Please design the rope sheave for our hand-guided crane; one pattern serves all five places.

- Rope: 3 mm stainless, 7 × 19. Its centre line must run 32 mm from the sheave's axis, since the falls hang 64 mm apart. Each strand pulls with up to 235 N, with up to half a turn of wrap.
- Bearing: sealed 6001, 28 mm outside and 8 mm wide, central in the sheave. Its inner ring is held by others.
- Cheeks: 31.75 mm apart, centred on the rope.
- In three of the places a fixed pin or tie passes the sheave with its surface 37.5 mm from the axis. Between them, rim and pin must keep a slack rope in its groove.

Speeds are walking pace or less. Cement dust and water get everywhere. That makes 200 sheaves a year.

Two hundred a year is too few to pay for a mould, so the sheave is turned from acetal. It does not rust, and it is kind to the rope: the pressure in the groove is 235 / (32 × 3) = 2.4 MPa.

The groove's floor has a 2 mm radius, a little over the rope's 1.5, and its flanks open at 15° a side to 6 mm at the rim. The rim is 72 mm across. That makes the groove 5.5 mm deep and leaves 1.5 mm to the pin, half a rope's thickness, so the rope cannot climb out.

At 14 mm wide there is room for a 3 mm shoulder on one side of the bearing and a circlip on the other, with the bearing still central. Its seat is 27.95 mm, a light press. Seat, circlip groove and rope groove are cut in one chucking, so the rope runs true.

CAD program (FreeCAD, mm):

```python
"""Sheave."""

import math
import FreeCAD as App
import Part
from FreeCAD import Vector

UP = Vector(0, 0, 1)
ROPE_D = 3
SHEAVE_R, SHEAVE_D, SHEAVE_W, GROOVE_R, GROOVE_FLARE = 32, 72, 14, 2, 15
BALL_D = 28
BALL_W = 8
CIRCLIP_Z = (SHEAVE_W + BALL_W) / 2
CIRCLIP_GROOVE = (29.4, 1.3)
TURNED = {
    "sheave": ([(SHEAVE_D - 1, 0), (SHEAVE_D, 0.5), (SHEAVE_D, SHEAVE_W - 0.5), (SHEAVE_D - 1, SHEAVE_W)],
               [(24, 0), (24, 3), (BALL_D - 0.05, 3), (BALL_D - 0.05, SHEAVE_W - 0.5), (BALL_D + 1, SHEAVE_W)]),
}


def half_section(outside, inside):
    """The half section of a round piece, from (diameter, z) lists, for a revolve about z."""
    points = [Vector(d / 2, 0, z) for d, z in [*outside, *inside[::-1]]]
    return Part.Face(Part.makePolygon(points + points[:1]))


flare, middle = math.radians(GROOVE_FLARE), SHEAVE_W / 2
centre = SHEAVE_R - ROPE_D / 2 + GROOVE_R
root, half = centre - GROOVE_R * math.sin(flare), GROOVE_R * math.cos(flare)
mouth = half + (SHEAVE_D / 2 - root) * math.tan(flare)

sheave = half_section(*TURNED["sheave"]).revolve(Vector(0, 0, 0), UP, 360)
sheave = sheave.cut(Part.makeCylinder(CIRCLIP_GROOVE[0] / 2, CIRCLIP_GROOVE[1], Vector(0, 0, CIRCLIP_Z)))

low, high = Vector(root, 0, middle - half), Vector(root, 0, middle + half)
arc = Part.Arc(low, Vector(centre - GROOVE_R, 0, middle), high).toShape()
sides = Part.makePolygon([high, Vector(SHEAVE_D / 2, 0, middle + mouth), Vector(SHEAVE_D / 2, 0, middle - mouth), low])
groove = Part.Face(Part.Wire([arc] + sides.Edges))
sheave = sheave.cut(groove.revolve(Vector(0, 0, 0), UP, 360))

result = sheave
Part.show(result)
```
